This body carries a small servo motor on its machine, 6,000 a year; z runs back from the mounting face along the shaft, y is up. The machine has a 60 mm register hole and takes M5 × 25 screws with washers, put in from the motor's side at 45° on 75 or 82 mm circles; inside sit a 40 × 12 mm bearing from z = 5.5 with a 1.75 mm circlip ahead of it, a snap-in cap with a 40.6 mm barb at z = 0.3, a 60.1 mm steel stator from z = 35.5 to 104.5 whose 54.2 mm winding starts at z = 21, and at z = 111 a shield with a 60 mm spigot, a 1.5 mm O-ring round the spigot at z = 108.7, M3 screws at (±27.7, ±18.2) and a 2 mm dowel at (17, 28.6). The bearing brings 600 N radially and 150 N axially, the stator 7.4 Nm and 110 W of heat at up to 130 °C, and water jets must stay out.

Register, bearing and stator must share one axis, and the stator's heat must reach the machine, so flange and body are one gravity die casting in A356. The stator seat is bored first. On a mandrel in that bore, the register, flange face and bearing seat are turned in one holding.

The seat is 60 mm, so the stator is shrunk in. It starts about 0.1 mm tight and stays tight at 130 °C, though aluminium outgrows steel by about 0.063 mm. The wall round the stator is about 3.4 mm at its thinnest, screw holes apart.

Four 5.5 mm slots in the 8.5 mm flange serve both bolt circles. Pockets of 5.3 mm radius behind them clear 10 mm washers and let a 30 mm long screw be tipped into its slot. A hub with six ribs carries the bearing load into the flange. The body narrows by 0.55° toward the rear for the die.

CAD program (FreeCAD, mm):

```python
"""Housing."""

import FreeCAD as App
import Part
from FreeCAD import Vector
from math import cos, radians, sin, tan

FLANGE_T = 8.5
JOINT_Z = 111  # housing meets rear shield
FLANGE_W, FLANGE_H, FLANGE_R = 68.4, 69, 5
AXIS_H = FLANGE_H / 2
SLOT_W, SLOT_CIRCLES = 5.5, (75, 82)  # M5 bolts; the inner circle is that of IEC 60072
POCKET_R, POCKET_END, POCKET_DRAFT, POCKET_RAMP = 5.3, 31, 2, 5  # room for ISO 4762 M5 x 25 on ISO 7089 washers on the inner circle
SLOT_ANGLES = (45, 135, 225, 315)
PILOT_D, PILOT_H, PILOT_LEAD = 60, 2.5, 0.8  # 60 j6 register, IEC 60072
RECESS_D, RECESS_Z, RECESS_SLOPE = 52, -1, 1
TOP_X, EAR_Y = 17.8, 31  # flat top, and where the flutes' walls end
FLUTE, FLUTE_R = 23.6, 3
LEDGE_X, FLANK_X, FLANK_Y = 30.4, 32.1, 21.7
FLANK_APEX, FLANK_R = 35.5, 35
BELLY_APEX, BELLY_R = 35, 50  # underside
FLANGE_DRAFT = 1.5
BODY_DRAFT = 0.55  # the body narrows by 1 mm a side toward the joint
EDGE = 0.3
SNAP_GROOVE_D, SNAP_GROOVE_Z, SNAP_GROOVE_W = 40.8, 0.25, 1.3
STACK_Z = 35.5
STATOR_D = 60
FRONT_BEARING = (17, 24.4, 40, 12)  # 6203-2RS: bore, inner ring, outside, width; it goes in from the front
FRONT_BEARING_Z = 5.5
FRONT_BEARING_END = FRONT_BEARING_Z + FRONT_BEARING[3]
BORE_GROOVE_D, BORE_GROOVE_W, BORE_CLIP_T = 42.5, 1.85, 1.75  # DIN 472, 40 x 1.75
BORE_CLIP_Z = FRONT_BEARING_Z - BORE_CLIP_T
FRONT_HUB_D, FRONT_HUB_BORE, FRONT_HUB_END, FRONT_WALL_Z = 46, 34, 20, 8
FRONT_HUB_DRAFT = 4
FRONT_RIBS, FRONT_RIB_W, FRONT_RIB_Z = 6, 2.6, 15
ROOM_D, ROOM_DRAFT = 56.4, 0.7  # end-winding room, at the stator's shoulder
RELIEF_W, RELIEF_DEPTH = 1.3, 0.15
SEAL_LEAD = (0.4, 1)
SHIELD_SCREWS = [(sx * 27.7, sy * 18.2) for sx in (1, -1) for sy in (1, -1)]
DOWEL_AT = (17, 28.6)
DOWEL_D = 2
DOWEL_DEPTH = 5
DOWEL_DRILL = 1.8
M3 = 3
M3_DRILL = 2.5
M3_TAPPED = 8
M3_DRILLED = 9.5

ORIGIN, X_DIR, Z_DIR = Vector(0, 0, 0), Vector(1, 0, 0), Vector(0, 0, 1)


def polar(r, angle):
    return r * cos(radians(angle)), r * sin(radians(angle))


def both_sides(half):
    return [*half, *((-x, y, r) for x, y, r in reversed(half) if x)]


UPPER_FLANK = [(LEDGE_X, FLUTE, 0), (FLANK_X, FLANK_Y, 0), (FLANK_APEX, 0, FLANK_R)]
UNDERSIDE = [(FLUTE, -FLUTE, FLUTE_R), (FLUTE, -EAR_Y, 0), (0, -BELLY_APEX, BELLY_R)]
FLANK_RUN = FLANK_Y / (FLANK_APEX - FLANK_X)
BULGE_Y = FLANK_RUN * (FLANK_APEX - FLANGE_W / 2)
FLANGE = both_sides([(FLANGE_W / 2, AXIS_H, FLANGE_R), (FLANGE_W / 2, BULGE_Y, 0), (FLANK_APEX, 0, FLANK_R), (FLANGE_W / 2, -BULGE_Y, 0), (FLANGE_W / 2, -AXIS_H, FLANGE_R)])
BODY = both_sides([(TOP_X, AXIS_H, 0), (FLUTE, EAR_Y, 0), (FLUTE, FLUTE, FLUTE_R), *UPPER_FLANK, (FLANK_X, -FLANK_Y, 0), (LEDGE_X, -FLUTE, 0), *UNDERSIDE])


def outline(corners, z=0, inset=0):
    """A wire at height z round a polygon whose corners (x, y) or (x, y, radius) may be rounded, its sides moved in by inset."""
    points = [Vector(c[0], c[1], z) for c in corners]
    clockwise = sum(a.x * b.y - a.y * b.x for a, b in zip(points, points[1:] + points[:1])) < 0
    up = Vector(0, 0, -1 if clockwise else 1)
    bends = []
    for i, corner in enumerate(corners):
        u = (points[i] - points[i - 1]).normalize()
        v = (points[(i + 1) % len(points)] - points[i]).normalize()
        inward = up.cross(u + v) * (1 / (1 + u.dot(v)))
        p = points[i] + inward * inset
        radius = corner[2] if len(corner) > 2 else 0
        if not radius:
            bends.append((p,))
            continue
        side = 1 if up.dot(u.cross(v)) > 0 else -1  # -1 in a hollow corner
        radius -= side * inset
        centre = p + inward * (side * radius)
        reach = radius * u.cross(v).Length / (1 + u.dot(v))
        bends.append((p - u * reach, centre + (p - centre).normalize() * radius, p + v * reach))
    edges = []
    for bend, following in zip(bends, bends[1:] + bends[:1]):
        if len(bend) == 3:
            edges.append(Part.Arc(*bend).toShape())
        edges.append(Part.LineSegment(bend[-1], following[0]).toShape())
    return Part.Wire(edges)


def revolved(corners):
    """A solid from (radius, z) corners, revolved about the shaft."""
    section = Part.Face(outline(corners)).rotated(ORIGIN, X_DIR, 90)
    return section.revolve(ORIGIN, Z_DIR, 360)


def lean(depth, angle):
    return depth * tan(radians(angle))


def drafted(corners, start, end, angle):
    """A prism from z = start to z = end whose walls lean in by that angle."""
    return Part.makeLoft([outline(corners, start), outline(corners, end, lean(abs(end - start), angle))], True, True)


def blind_hole(d, depth, core, drilled):
    """A hole that runs down from z = 0, tapped or reamed to d, with its drill's 140 degree point."""
    return revolved([(0, 0), (d / 2, 0), (d / 2, -depth), (core / 2, -depth), (core / 2, -drilled), (0, -drilled - lean(core / 2, 20))])


def tapped_m3():
    return blind_hole(M3, M3_TAPPED, M3_DRILL, M3_DRILLED)


def housing_skin():
    """Flange, chamfered at its front, and fluted body."""
    flange = Part.makeLoft([
        outline(FLANGE, 0, lean(FLANGE_T, FLANGE_DRAFT) + EDGE),
        outline(FLANGE, EDGE, lean(FLANGE_T - EDGE, FLANGE_DRAFT)),
        outline(FLANGE, FLANGE_T),
    ], True, True)
    return flange.fuse(drafted(BODY, FLANGE_T, JOINT_Z, BODY_DRAFT))


def winding_room(end):
    """The cored inside of the housing up to z = end, round the bearing hub and its ribs."""
    wall = lambda z: ROOM_D / 2 + lean(z - STACK_Z, ROOM_DRAFT)
    hub_root = FRONT_HUB_D / 2 + lean(FRONT_HUB_END - FRONT_WALL_Z, FRONT_HUB_DRAFT)
    room = revolved([(0, FRONT_HUB_END), (FRONT_HUB_D / 2, FRONT_HUB_END, 1), (hub_root, FRONT_WALL_Z, 1.5), (wall(FRONT_WALL_Z), FRONT_WALL_Z, 1.5), (wall(end), end), (0, end)])
    middle = (FRONT_HUB_D + ROOM_D) / 4
    x, y = (ROOM_D - FRONT_HUB_D) / 4 + 1, (FRONT_RIB_W + 0.8) / 2
    rib = drafted([(middle - x, -y), (middle + x, -y), (middle + x, y), (middle - x, y)], FRONT_WALL_Z, FRONT_RIB_Z, 2.5)
    for i in range(FRONT_RIBS):
        room = room.cut(rib.rotated(ORIGIN, Z_DIR, i * 360 / FRONT_RIBS))
    return room


def bolt_slot(width):
    """A slot through the flange, along the x axis."""
    inner, outer, r = SLOT_CIRCLES[0] / 2, SLOT_CIRCLES[1] / 2, width / 2
    slot = Part.Wire([
        Part.LineSegment(Vector(inner, -r, 0), Vector(outer, -r, 0)).toShape(),
        Part.Arc(Vector(outer, -r, 0), Vector(outer + r, 0, 0), Vector(outer, r, 0)).toShape(),
        Part.LineSegment(Vector(outer, r, 0), Vector(inner, r, 0)).toShape(),
        Part.Arc(Vector(inner, r, 0), Vector(inner - r, 0, 0), Vector(inner, -r, 0)).toShape(),
    ])
    return Part.Face(slot).extrude(Vector(0, 0, FLANGE_T))


def bolt_pockets(height):
    """Room for the bolts' heads in the two upper flutes, open upward to y = height."""
    x, y = polar(SLOT_CIRCLES[0] / 2, SLOT_ANGLES[0])
    dx, dy = polar(POCKET_R, -POCKET_DRAFT)
    spread = dx + lean(height - y - dy, POCKET_DRAFT)
    left, right = Vector(x - dx, y + dy, FLANGE_T), Vector(x + dx, y + dy, FLANGE_T)
    floor = Part.Arc(left, Vector(x, y - POCKET_R, FLANGE_T), right).toShape()
    sides = Part.makePolygon([right, Vector(x + spread, height, FLANGE_T), Vector(x - spread, height, FLANGE_T), left])
    pocket = Part.Face(Part.Wire([floor, *sides.Edges])).extrude(Vector(0, 0, POCKET_END + POCKET_R - FLANGE_T))
    # the pocket's end is a ramp
    ramp = lambda at: POCKET_END + lean(at - (y - POCKET_R), POCKET_RAMP)
    below = Part.makePolygon([Vector(0, 0, 0), Vector(0, 2 * height, 0), Vector(0, 2 * height, ramp(2 * height)), Vector(0, 0, ramp(0)), Vector(0, 0, 0)])
    pocket = pocket.common(Part.Face(below).extrude(Vector(FLANGE_W, 0, 0)))
    return pocket.fuse(pocket.mirror(ORIGIN, X_DIR))


seat, bore = FRONT_BEARING[2] / 2, STATOR_D / 2
groove = lambda d, z, width: [(seat, z), (d / 2, z), (d / 2, z + width), (seat, z + width)]
housing = housing_skin()
pockets = bolt_pockets(AXIS_H)
housing = housing.cut(pockets)
housing = housing.cut(pockets.rotated(ORIGIN, Z_DIR, 180))
# pilot ring round its shallow recess
housing = housing.fuse(revolved([(0, 0), (PILOT_D / 2, 0), (PILOT_D / 2, PILOT_LEAD - PILOT_H), (PILOT_D / 2 - PILOT_LEAD, -PILOT_H), (RECESS_D / 2, -PILOT_H), (RECESS_D / 2 - RECESS_SLOPE, RECESS_Z), (0, RECESS_Z)])).removeSplitter()
housing = housing.cut(winding_room(STACK_Z))
# stator seat, relieved at its shoulder, with a lead-in for the O-ring
housing = housing.cut(revolved([(0, STACK_Z), (bore + RELIEF_DEPTH, STACK_Z), (bore + RELIEF_DEPTH, STACK_Z + RELIEF_W), (bore, STACK_Z + RELIEF_W), (bore, JOINT_Z - SEAL_LEAD[1]),
                                (bore + SEAL_LEAD[0], JOINT_Z), (0, JOINT_Z)]))
# bearing seat, open to the front, with grooves for the cap and the circlip
housing = housing.cut(revolved([(0, RECESS_Z), (seat + EDGE, RECESS_Z), (seat, RECESS_Z + EDGE), *groove(SNAP_GROOVE_D, SNAP_GROOVE_Z, SNAP_GROOVE_W), *groove(BORE_GROOVE_D, BORE_CLIP_Z, BORE_GROOVE_W),
                                (seat, FRONT_BEARING_END), (FRONT_HUB_BORE / 2, FRONT_BEARING_END), (FRONT_HUB_BORE / 2, FRONT_HUB_END), (0, FRONT_HUB_END)]))
for angle in SLOT_ANGLES:
    housing = housing.cut(bolt_slot(SLOT_W).rotated(ORIGIN, Z_DIR, angle))
# shield screws and dowel
for x, y in SHIELD_SCREWS:
    housing = housing.cut(tapped_m3().translated(Vector(x, y, JOINT_Z)))
housing = housing.cut(blind_hole(DOWEL_D, DOWEL_DEPTH, DOWEL_DRILL, DOWEL_DEPTH + 1).translated(Vector(*DOWEL_AT, JOINT_Z)))

result = housing.removeSplitter()
Part.show(result)
```
